Housing for the air controls of a lifting manipulator, hung under its moving arm. 60 a year, indoors, dusty; contents and door weigh about 6 kg.

Datum: middle of the back, x right, y up, z to the front.

- Door: slips over the front, inside 447.6 × 257.6 mm, its outer face at z = 120. It is held by an M6 lock at x 0, y 96, and two M4 screws from below at x ±150, z 106.
- Hanging: four M6 screws from above, at x −132 and 210, z 22 and 78.
- Valve plate: four M5 points on the back, at x ±188, y ±112.
- Hoses in 24 mm grommets: left wall at y 102, z 30 and y 34.5, z 48; right wall at y 106.5, z 30.
- Thin tubes in 9 mm grommets: through the back at x −207, y 18, 46, 60, 74, 88 and 116.

With the box's own 2.6 kg, the four screws carry about 8.6 kg. That is light work, so 1.2 mm DC01 is enough. The box is one laser-cut blank with four walls folded up, then powder coated. The corners have reliefs and stay open; the door's rim covers them at the front.

Outside it measures 446 × 256 mm, 0.8 mm less than the door on each side, and 118.8 mm deep over the lock's tab, so the door's sheet brings it to 120. The walls end about 4 mm lower.

The door needs that play: powder of about 0.08 mm on each face leaves 0.64 mm a side. In a box 1 mm larger each way it would leave only 0.14 mm, less than folding varies, and the door could bind.

The sheet is too thin to thread. The holes for the hanging screws, lock and door screws are therefore sized for clinch nuts, 8.7 mm for M6 and 5.4 mm for M4, and the valve plate's for pressed standoffs. Nuts and standoffs go in before the coating, since powder would narrow their holes. Their threads are plugged while the box is coated, or powder would clog them.

The lock lies 32 mm in from the upper wall, where there is no metal. A tab 36 mm wide folds in from that wall by 44 mm to carry its nut. Every opening is cut in the flat, before folding.

The part in CadQuery (millimetres):

```python
"""Control box, drawn lying on its back: UP here is the brief's front, and NORTH is the brief's up."""

import cadquery as cq

EAST = (1, 0, 0)
WEST = (-1, 0, 0)
NORTH = (0, 1, 0)
SOUTH = (0, -1, 0)
BASED = (True, True, False)
SIDES = (-1, 1)

CLINCH = {"M4": (5.4, 7.9, 2), "M6": (8.7, 11, 4)}  # shank, body, height


def corners_of(length, width):
    return [(i * length / 2, j * width / 2) for i in SIDES for j in SIDES]


BOX_STRAPS = (1363, 1705)
BAR_SCREWS = (-30, 26)  # the box hangs under two bars
SHEET_T, SHEET_R, RELIEF, LID_PLAY = 1.2, 1.2, 1.5, 0.8  # the play is for bare metal: powder takes 0.16 of it
LID_OVER = SHEET_T + LID_PLAY


class Tray:
    """A folded box. tabs: (place along the north wall, width, reach inward), folded in at the top of the wall."""

    def __init__(self, length, width, height, tabs=()):
        self.length = length
        self.width = width
        self.height = height
        self.tabs = tabs


def box_under(lid, depth, tabs):
    return Tray(lid.length - 2 * LID_OVER, lid.width - 2 * LID_OVER, depth - SHEET_T, tabs)


CONTROL_DOOR, CONTROL_DEPTH, CONTROL_X, CONTROL_BACK = Tray(450, 260, 22), 120, 1495, 48
CONTROL_BOX = box_under(CONTROL_DOOR, CONTROL_DEPTH, ((0, 36, 44),))
LOCK_IN = 34
DOOR_SCREW_IN = 14
DOOR_SCREWS = (-150, 150)
PLATE_SCREWS = corners_of(376, 224)
PORT_Z = 30
TANK_PORT_Y, LIFT_HOSE_Y, TIP_HOSE_Y = 34.5, 102, 106.5
THIN_HOSES = {name: (-207, y) for name, y in (("blocking", 74), ("lower", 46), ("release", 18), ("dump", 116), ("supply", 88), ("brake", 60))}  # through the back


def pierce(d, places, low, high):
    return cq.Workplane("XY", origin=(0, 0, low)).pushPoints(places).circle(d / 2).extrude(high - low)


def channel(across, along, height):
    """A sheet with two opposite walls folded up, running along Y."""
    outer = (
        cq.Workplane("XY")
        .box(across, along, height, centered=BASED)
        .edges("|Y and <Z").fillet(SHEET_R + SHEET_T)
    )
    inner = (
        cq.Workplane("XY", origin=(0, 0, SHEET_T))
        .box(across - 2 * SHEET_T, along, height - SHEET_T, centered=BASED)
        .edges("|Y and <Z").fillet(SHEET_R)
    )
    return outer.cut(inner)


def fold_tray(tray):
    """Back, four walls with relieved corners, and the tabs."""
    t, bend = SHEET_T, SHEET_T + SHEET_R
    low = bend + RELIEF
    rim = tray.height - (low if tray.tabs else 0)
    body = channel(tray.length, tray.width - 2 * low, rim).union(
        channel(tray.width, tray.length - 2 * low, rim).rotate((0, 0, 0), (0, 0, 1), 90)
    )
    wing = t + 0.2
    for s in SIDES:
        body = body.union(
            cq.Workplane("XY", origin=(s * (tray.length - t) / 2, 0, low))
            .box(t, tray.width - 2 * wing, rim - low, centered=BASED)
        ).union(
            cq.Workplane("XY", origin=(0, s * (tray.width - t) / 2, low))
            .box(tray.length - 2 * wing, t, rim - low, centered=BASED)
        )
    out, top = tray.width / 2, tray.height
    for place, width, reach in tray.tabs:
        body = body.union(
            cq.Workplane("YZ", origin=(place, 0, 0))
            .moveTo(out, rim)
            .lineTo(out, top - bend)
            .tangentArcPoint((out - bend, top), relative=False)
            .lineTo(out - reach, top)
            .lineTo(out - reach, top - t)
            .lineTo(out - bend, top - t)
            .tangentArcPoint((out - t, top - bend), relative=False)
            .lineTo(out - t, rim)
            .close()
            .extrude(width / 2, both=True)
        )
    return body


def wall_point(tray, side, place, z, inward=0):
    out = (tray.length if side[0] else tray.width) / 2 - inward
    return (side[0] * out, place, z) if side[0] else (place, side[1] * out, z)


def wall_hole(tray, side, place, z, d):
    plane = cq.Plane(origin=wall_point(tray, side, place, z, SHEET_T), xDir=(0, 0, 1), normal=side)
    return cq.Workplane(plane).circle(d / 2).extrude(SHEET_T)


GROMMET_SMALL, GROMMET_LARGE = (9, 5), (24, 18.5)  # hole, bore
HANG_POINTS = [(x - CONTROL_X, CONTROL_BACK - y) for x in BOX_STRAPS for y in BAR_SCREWS]


def lock_point(door):
    return 0, door.width / 2 - LOCK_IN


def door_fixings(box, door, screws):
    """Holes for the clinch nuts of the lock and of the two screws opposite."""
    return [pierce(CLINCH["M6"][0], [lock_point(door)], box.height - SHEET_T, box.height)] + [
        wall_hole(box, SOUTH, x, box.height + SHEET_T - DOOR_SCREW_IN, CLINCH["M4"][0]) for x in screws
    ]


holes = [
    *door_fixings(CONTROL_BOX, CONTROL_DOOR, DOOR_SCREWS),
    pierce(7.1, PLATE_SCREWS, 0, SHEET_T),  # for M5 standoffs
    pierce(GROMMET_SMALL[0], list(THIN_HOSES.values()), 0, SHEET_T),
    wall_hole(CONTROL_BOX, WEST, LIFT_HOSE_Y, PORT_Z, GROMMET_LARGE[0]),
    wall_hole(CONTROL_BOX, WEST, TANK_PORT_Y, CONTROL_BACK, GROMMET_LARGE[0]),
    wall_hole(CONTROL_BOX, EAST, TIP_HOSE_Y, PORT_Z, GROMMET_LARGE[0]),
    *(wall_hole(CONTROL_BOX, NORTH, x, z, CLINCH["M6"][0]) for x, z in HANG_POINTS),
]

box = fold_tray(CONTROL_BOX)
for hole in holes:
    box = box.cut(hole)

result = box
```
